- Guards the cooling-air opening in the side of a motor; commutator and live brushgear lie behind it.
- Datum: centre of the opening, which is 70 mm along the shaft by 116 mm high, corner radius 10.
- Four M6 threads at (±45, ±70), each in a raised pad 12 mm across. Between the pads lies a foam seal, 104 x 156 mm outside.
- A duct from a remote fan covers the outside and delivers 0.1 m³/s.
- With the duct off, no finger or 12 mm ball may enter.
- Removed whenever brushes are changed.
- Oil mist and coolant splash.
- 1,000 a year.

Two demands pull against each other: gaps under 12 mm, and as much open area as possible. Ten slots of 68 x 8 mm at 11 mm pitch fill most of the 70 x 116 opening and leave 3 mm bars. They give 53 cm², so 0.1 m³/s passes at 19 m/s; the fan has to supply the pressure for that.

Slots suit laser cutting, which needs no tool for this piece, and the part stays flat. DC01 sheet 2 mm thick keeps the 3 mm bars stiff over their 68 mm length. It is painted against coolant.

The outline of 106 x 158 mm covers the foam seal by 1 mm on every side. Four 6.6 mm holes clear the M6 screws, and at least 4.7 mm of metal remains outside each.

CAD program (OpenSCAD, mm):

```openscad
// Inlet grille.

$fn = 96;

CLEAR_6 = 6.6;

function four(x, y) = [[x, y], [-x, y], [-x, -y], [x, -y]];

COVER = [106, 158];
COVER_RADIUS = 8;
COVER_SHEET = 2;
COVER_HOLES = four(45, 70);
GRILLE_SLOTS = [for (k = [0:9]) [0, 11 * (k - 4.5)]];
GRILLE_SLOT = [68, 8];

module oblong(size, radius) {
    offset(r = radius)
        square([size.x - 2 * radius, size.y - 2 * radius], center = true);
}

module holes(places, diameter) {
    for (place = places)
        translate(place)
            circle(d = diameter);
}

module slot(size) {
    hull()
        for (side = [-1, 1])
            translate([side * (size.x - size.y) / 2, 0])
                circle(d = size.y);
}

module grille() {
    linear_extrude(COVER_SHEET)
        difference() {
            oblong(COVER, COVER_RADIUS);
            holes(COVER_HOLES, CLEAR_6);
            for (place = GRILLE_SLOTS)
                translate(place)
                    slot(GRILLE_SLOT);
        }
}

grille();
```
